What holds a stepper beside a 20 mm wide frame bar? That is your part, used on two axes of a small router, 10,000 a year.

Take the motor's axis as datum. The motor's face is 42 mm square, with four M3 threads on a 31 mm square and a pilot 22 mm across and 2 mm high. The bar's middle line runs 30 mm to one side of the axis. Two M5 screws enter the bar on that line, at ±12 mm. The part lies between the motor's face and the bar's face, which are parallel, and the motor's body hangs past the bar's edge.

Heads of the M3 screws end up beside the bar and must clear it. A stalled axis pulls or pushes the motor along its shaft with 150 N. The part should hardly bend, because its movement shifts the cut. Dry indoor air.

Both faces are flat and parallel, so a flat plate does the job. It is blanked and pierced from 3 mm mild steel strip, tumbled and blackened.

The outline is 60 × 42 mm: as wide as the motor, with a tail reaching 39 mm from the axis, just inside the bar's far edge. A 22.4 mm hole centres the pilot, four 3.4 mm holes take the motor screws and two 5.5 mm holes the bar screws. With button heads, the nearest M3 screws clear the bar by 1.6 mm.

Thickness follows from a stall. At the M5 holes the moment is 150 × 30 = 4,500 N·mm on 31 mm of remaining width, which gives 97 MPa. In 2 mm plate it would be 218 MPa, close to the steel's 235 MPa yield. At 3 mm the axis moves about 0.07 mm at a stall, and about 0.01 mm under a 20 N cut.

The model, in build123d:

```python
"""Motor plate. NEMA 17 face, with the motor's axis at the origin."""

from build123d import *

PROFILE = 20  # 20 x 20 profile, slot 6
UPRIGHT_X = 16
SUPPORT_AXIS = 20
M3_CLEAR = 3.4
M5_CLEAR = 5.5
MOTOR_S = 42
MOTOR_HOLES = 31
PLATE_T, PLATE_TAIL, PLATE_SCREWS, PLATE_BORE, PLATE_CORNER = 3, 39, 24, 22.4, 1.5
HALF = PROFILE / 2
GANTRY_FACE = UPRIGHT_X + HALF
X_AXIS_X = GANTRY_FACE + SUPPORT_AXIS
PLATE_REACH = X_AXIS_X - UPRIGHT_X

with BuildPart() as plate:
    with BuildSketch():
        with Locations(((MOTOR_S / 2 - PLATE_TAIL) / 2, 0)):
            RectangleRounded(MOTOR_S / 2 + PLATE_TAIL, MOTOR_S, PLATE_CORNER)
    extrude(amount=PLATE_T)
    Hole(PLATE_BORE / 2)
    with GridLocations(MOTOR_HOLES, MOTOR_HOLES, 2, 2):
        Hole(M3_CLEAR / 2)
    with Locations((-PLATE_REACH, 0)), GridLocations(0, PLATE_SCREWS, 1, 2):
        Hole(M5_CLEAR / 2)

result = plate.part
```
